- Job: a cross plate that ties the two long walls of a steel machine base together, so that they share the cylinders' forces.
- The walls' facing surfaces stand 925 and 1,430 mm from the machine's centre.
- The floor between them is 30 mm above the base's underside; a lip above the outer wall starts at 600 mm.
- Sensor leads must run through, near 1,220 mm from the centre and 175 mm up.
- Worst load: 53 kN of upright shear from one wall to the other, reversing.
- Water and grit can fall in from above.
- Sixty are needed a year.

This plate works in shear, so it fills the full 505 mm between the walls and is welded to both and to the floor. It is laser cut from 20 mm S355 and painted with the base.

It is 450 mm high, which leaves 120 mm free below the lip. A round hole of 240 mm in the middle lets the leads through: their path lies 91 mm from its centre, inside the 120 mm radius. A round hole has no corners where a crack could start. Its lower edge is 105 mm above the floor, so it doesn't drain the bay behind. That bay has no other outlet, and with the hole alone, water and grit would stand in it up to 105 mm deep. So the plate has a drain notch in its lower edge: a half circle of 30 mm radius, centred 100 mm from the outer wall and kept clear of weld. It opens into the base's middle bay, which drains at floor level through the jack recesses in the outer wall. That leaves 450 - 30 = 420 mm of plate above the notch, well clear of the hole.

The weakest section is the upright one through the hole, with 450 - 240 = 210 mm of plate left. There 53,000 / (210 x 20) = 13 MPa, low enough for a welded piece under reversing load.

The part in build123d (millimetres):

```python
"""Bulkhead, drawn lying flat: x is the distance from the machine's centre, y the height above the base's underside."""

import math
from functools import cache
from build123d import *

FLOOR_T = 30
WALL_T = 20
OUTER_R, INNER_R = 1450, 925  # outer faces of the two walls
BULKHEAD_H = 450
MANHOLE = 240
NOTCH_R, NOTCH_IN = 30, 100  # the drain notch at the floor, and how far its centre lies from the outer wall


def outline(points, plane=Plane.XY):
    """A closed sketch through points; a third number is the radius of an arc to that point."""
    with BuildSketch(plane) as sketch:
        with BuildLine():
            for a, b in zip(points, points[1:] + points[:1]):
                if len(b) > 2:
                    RadiusArc(a[:2], b[:2], -b[2])
                elif math.dist(a[:2], b) > 1e-6:
                    Line(a[:2], b)
        make_face()
    return sketch.sketch


def rectangle(x0, x1, y0, y1):
    return outline([(x0, y0), (x1, y0), (x1, y1), (x0, y1)])


@cache
def make_bulkhead():
    with BuildPart() as plate:
        with BuildSketch():
            add(rectangle(INNER_R, OUTER_R - WALL_T, FLOOR_T, FLOOR_T + BULKHEAD_H))
            with Locations(((INNER_R + OUTER_R - WALL_T) / 2, FLOOR_T + BULKHEAD_H / 2)):
                Circle(MANHOLE / 2, mode=Mode.SUBTRACT)
            with Locations((OUTER_R - WALL_T - NOTCH_IN, FLOOR_T)):
                Circle(NOTCH_R, mode=Mode.SUBTRACT)
        extrude(amount=WALL_T)
    return plate.part


result = make_bulkhead()
```
